One end of a spring-wound roller needs closing and carrying. The roller is an aluminium tube of 32 mm outside and 30 mm bore, with four inner ribs, 2 mm wide and 1 mm high, a quarter turn apart. Taking the tube's end as datum, a 6 mm (m6) steel pin, 24 mm long, must be held on the axis with 12 mm of it outside; it turns in a fixed bearing whose face is 2.8 mm away, and at least 0.5 mm of end play must remain. The bearing load is up to 10 N. For servicing, a 3.2 mm locking pin comes in from outside, parallel to the axis and 10 mm from it, and must hold the roller against 270 N mm at any quarter turn. Storage reaches 60 °C, and 20,000 are needed a year.

Torque goes through keys, not friction: four keyways, 2.5 mm wide, take the tube's ribs. Eight small crush ribs, 30.1 mm across, only take up play in the bore. A 33 mm flange stops on the tube's end; at 2 mm thick it leaves 0.8 mm of end play.

The part is moulded in acetal and cored to a 22 mm long skirt and a 10 mm hub. A moulded hole would taper, so the hub is drilled parallel to 5.9 mm, about 0.1 mm tight on the pin, which sits 14 mm deep. The hub's far end stays closed, so it can stand on an anvil during pressing; the thin web shouldn't carry that force.

Four 3.7 mm holes through the web take the locking pin at each quarter turn, with 270/10 = 27 N on it.

The model, in CadQuery:

```python
"""Idler plug."""

from math import radians, tan
import cadquery as cq

DRAFT, ROOT_R = 0.6, 0.6
PRESS, RIBS, RIB_D, RIB_L = 0.1, 8, 1.2, 7  # the crush ribs
SLACK = 0.5  # where the moulding meets an extruded or drawn face
TUBE_D = 32
TUBE_WALL = 1
TUBE_BORE = TUBE_D - 2 * TUBE_WALL
KEYS, KEY_W, KEY_H = 4, 2, 1  # ribs in the tube
PLUG_L = 22
PLUG_WALL = 2.5
FLANGE_D = 33
WEB = 2
HUB_D = 10
AXLE_L = 24
AXLE_HOLE = 5.9
LOCK_D = 3.2
LOCK_R = 10


def post(d, start, end):
    """A drafted boss or core along z, of diameter d at its start."""
    length = abs(end - start)
    return cq.Workplane(
        obj=cq.Solid.makeCone(
            d / 2,
            d / 2 - length * tan(radians(DRAFT)),
            length,
            pnt=cq.Vector(0, 0, start),
            dir=cq.Vector(0, 0, 1 if end > start else -1),
        )
    )


def round_roots(body, within):
    """Rounds the roots of the boss and cup that stand about the z axis at z = 0."""
    roots = body.edges("%CIRCLE").filter(lambda e: e.Center().Length < 1e-4 and e.radius() < within)
    return roots.fillet(ROOT_R)


def plug():
    """The plug's solid body with its crush ribs, keyways and flange; z = 0 is the tube's end and +z points into it."""
    ribs = (
        cq.Workplane("XY")
        .polarArray((TUBE_BORE + PRESS - RIB_D) / 2, 180 / RIBS, 360, RIBS)
        .circle(RIB_D / 2)
        .extrude(RIB_L)
    )
    body = post(TUBE_BORE - 0.4, 0, PLUG_L).union(ribs)

    growth = 2 * PLUG_L * tan(radians(DRAFT))
    keyway = (
        cq.Workplane("XY", origin=(TUBE_BORE / 2 - 0.3, 0, 0))
        .rect(2 * KEY_H, KEY_W + SLACK)
        .workplane(offset=PLUG_L)
        .rect(2 * KEY_H + growth, KEY_W + SLACK + growth)
        .loft(ruled=True)
    )
    for i in range(KEYS):  # keyways
        body = body.cut(keyway.rotate((0, 0, 0), (0, 0, 1), 45 + i * 360 / KEYS))

    flange = cq.Workplane("XY").circle(FLANGE_D / 2).extrude(-WEB)
    return body.union(flange)


def idler_moulding():
    body = plug().cut(post(TUBE_BORE - 2 * PLUG_WALL, PLUG_L, 0))
    body = body.union(post(HUB_D, 0, AXLE_L / 2 + 2 * WEB))
    body = round_roots(body, TUBE_BORE / 2 - KEY_H)
    lock_holes = (  # for the locking pin
        cq.Workplane("XY")
        .polarArray(LOCK_R, 0, 360, KEYS)
        .circle((LOCK_D + SLACK) / 2)
        .extrude(WEB, both=True)
    )
    return body.cut(lock_holes)


# drilled undersize for the axle
drill = (
    cq.Workplane("XZ")
    .moveTo(0, -WEB)
    .lineTo(AXLE_HOLE / 2, -WEB)
    .lineTo(AXLE_HOLE / 2, AXLE_L / 2)
    .lineTo(0, AXLE_L / 2 + 0.3 * AXLE_HOLE)
    .close()
    .revolve(360, (0, 0, 0), (0, 1, 0))
)

result = idler_moulding().cut(drill)
```
